What we need is the needle that sets how fast an air hoist moves. It throttles air at up to 6 bar and is set with a screwdriver, then locked by a nut 2.5 mm high.

All depths are from the valve body's side face. The needle turns in a gland that is already drawn: M5 x 0.5 thread from 4 mm outside the face to 1 mm deep, then a plain 6.5 mm bore to 7.4 mm deep. The gland is loaded with the needle from its inner end, before it is screwed into the body. The air's seat is the sharp mouth of a 4.5 mm hole, 17 mm deep, with a 9 mm bore above it.

Wide open, the needle should leave at least 10 mm2; it must also shut fully, within 3 mm of travel. It must not leak along the thread or come out when turned too far. Two per machine, 160 a year.

The needle is turned from brass rod from both ends and slotted. A 6.4 mm collar fits the gland's bore and is too large for its thread, so the needle stops wide open with the collar against the step.

A groove in the collar, 4.1 mm at its root, holds a 4 x 1.5 O-ring. The gap to the bore is 1.2 mm, so the ring is squeezed by about 20%. Over 3 mm of travel it stays within the plain bore.

The tip is a cone from 1.5 to 5 mm over 4 mm. Wide open it dips 0.5 mm into the 4.5 mm hole and leaves about 13 mm2. After 2.9 mm, or nearly six turns of the fine thread, it fills the hole and shuts.

The threaded end stands 12 mm out when open and 9 when shut, above the lock nut's 6.5 mm in both cases. Its slot is 1.2 mm wide and 1.5 deep.

CAD program (FreeCAD, mm):

```python
"""Speed needle. Its origin is on the valve body's side face, and z points out of the body. It stands wide open, with its collar against the gland: it can't be backed out further."""

import FreeCAD as App
import Part
from FreeCAD import Vector

M5F_D = 5
SPEED_SEAT = 17
SPEED_OUT = 12
GLAND_BORE, GLAND_STOP = 6.5, -1  # the needle's O-ring stays in this plain bore from shut to wide open, 3 mm, where its collar meets the bore's end
SPEED_COLLAR, SPEED_GROOVE, SPEED_RELIEF, SPEED_CONE, SPEED_SLOT = 4.2, (4.1, -4, 2), (4.2, GLAND_STOP, 1.5), (5, 1.5, 4), (1.2, 1.5)
SPEED_TIP = -SPEED_SEAT - 0.5


def half_section(*corners):
    """The outline of a round piece from corners (diameter, z) or (diameter, z, chamfer)."""
    plain, points = [Vector(c[0] / 2, 0, c[1]) for c in corners], []
    for k, corner in enumerate(corners):
        sides = (plain[k - 1], plain[(k + 1) % len(plain)])
        points += [plain[k] + (side - plain[k]).normalize() * corner[2] for side in sides] if len(corner) > 2 else [plain[k]]
    return Part.Face(Part.makePolygon(points + [points[0]]))


def band(inner, outer, z, wide):
    return half_section((inner, z), (outer, z), (outer, z + wide), (inner, z + wide))


def turned(section):
    return section.revolve(Vector(0, 0, 0), Vector(0, 0, 1), 360)


(nose, tip, cone), collar, under = SPEED_CONE, GLAND_BORE - 0.1, GLAND_STOP - SPEED_COLLAR
needle = turned(half_section((0, SPEED_TIP), (tip, SPEED_TIP), (nose, SPEED_TIP + cone), (nose, under), (collar, under), (collar, GLAND_STOP), (M5F_D, GLAND_STOP),
                             (M5F_D, SPEED_OUT, 0.4), (0, SPEED_OUT)))
for root, z, wide in (SPEED_GROOVE, SPEED_RELIEF):
    needle = needle.cut(turned(band(root, GLAND_BORE, z, wide)))
slot_wide, slot_deep = SPEED_SLOT
slot_long = M5F_D + 2  # runs out past both sides
needle = needle.cut(Part.makeBox(slot_long, slot_wide, slot_deep, Vector(-slot_long / 2, -slot_wide / 2, SPEED_OUT - slot_deep)))

result = needle.removeSplitter()
Part.show(result)
```
